At each arm tip of a quadcopter, an open-topped box holds a speed controller. This piece closes the box and carries the motor. Datum: rotor axis; x outward along the arm; mm.

- The box's rim runs from x −86 to 36 and 30 to each side, with corners of radius 4. M3 screws come up through it at x −79, −6 and 29, 26 to each side, and stand 4 proud.
- The motor sits on top, on four M4 threads on a 40 circle, at 45° to x. Its foot needs a flat seat, and the screws come from below.
- The controller hangs below from M3 threads at x −53.5, 14 to each side. Its heat sink, x −80 to −60 and 20 to each side, must reach the open air. A rubber frame, 3 wide, seals round it on top.
- Peak thrust is 180 N upward, torque 6.9 N m.
- Hosed down; 800 a year.

A flat plate is all that box, motor and controller need between them, so it is cut by laser from 6061. A jig then guides drilling, countersinking and tapping.

Thickness follows from the screws. At 5 mm the plate takes the 4 mm of M3 that stand above the rim in threads of its own, with no nuts. It also swallows the countersunk heads of the M4 motor screws, so nothing stands out below.

Strength is then ample. Half the thrust, 90 N, acts 12 mm from the row of rim screws. Across a strip 35 wide, less two countersinks, that is about 15 MPa.

The outline repeats the box's rim, 122 × 60. A window of 21.5 × 41.5 lets the heat sink through with 0.75 all round, which the rubber frame covers. Two 3.4 holes take the controller's screws.

The part in build123d (millimetres):

```python
"""Motor plate."""

import math
from build123d import *

CLEAR = {3: 3.4, 4: 4.5, 5: 5.5, 6: 6.6}
ARM_PAST = 36
BOX_BACK = -86
BOX_HALF = 30
BOX_R = 4
PLATE_T = 5
PLATE_SCREWS = [(x, y) for x in (-79, -6, 29) for y in (26, -26)]
MOTOR_SCREWS = [(20 * math.cos(a), 20 * math.sin(a)) for a in map(math.radians, range(45, 360, 90))]  # M4 on a 40 circle
ESC_FROM = -80
ESC_HALF = 20
SINK_TO = -60
ESC_SCREWS = [(-53.5, 14), (-53.5, -14)]
SINK_CSK = 9  # ISO 10642 M4
ON_FLOOR = (Align.CENTER, Align.CENTER, Align.MIN)
UP = (0, 0, 1)


def facing(at, way):
    """The place whose z axis points along way."""
    return Plane(at, x_dir=(0, 1, 0) if abs(Vector(way).X) > 0.99 else None if Vector(way).X else (1, 0, 0), z_dir=way).location


def boss(at, way, d, length, mode=Mode.ADD):
    with Locations(facing(at, way)):
        Cylinder(d / 2, length, align=ON_FLOOR, mode=mode)


def bore(at, way, d, depth, lead_in=0):
    boss(at, way, d, depth, Mode.SUBTRACT)
    if lead_in:
        with Locations(facing(at, way)):
            Cone(d / 2 + lead_in, d / 2, lead_in, align=ON_FLOOR, mode=Mode.SUBTRACT)


def plate_outline():
    with BuildSketch() as outline:
        with Locations(((BOX_BACK + ARM_PAST) / 2, 0)):
            RectangleRounded(ARM_PAST - BOX_BACK, 2 * BOX_HALF, BOX_R)
        with Locations(((ESC_FROM + SINK_TO) / 2, 0)):
            RectangleRounded(SINK_TO - ESC_FROM + 1.5, 2 * ESC_HALF + 1.5, 1, mode=Mode.SUBTRACT)
    return outline.sketch


with BuildPart() as plate:
    extrude(plate_outline(), PLATE_T, dir=UP)
    for x, y in PLATE_SCREWS:
        bore((x, y, 0), UP, 3, PLATE_T)
    for x, y in ESC_SCREWS:
        bore((x, y, 0), UP, CLEAR[3], PLATE_T)
    for x, y in MOTOR_SCREWS:
        bore((x, y, 0), UP, CLEAR[4], PLATE_T, (SINK_CSK - CLEAR[4]) / 2)

result = plate.part
```
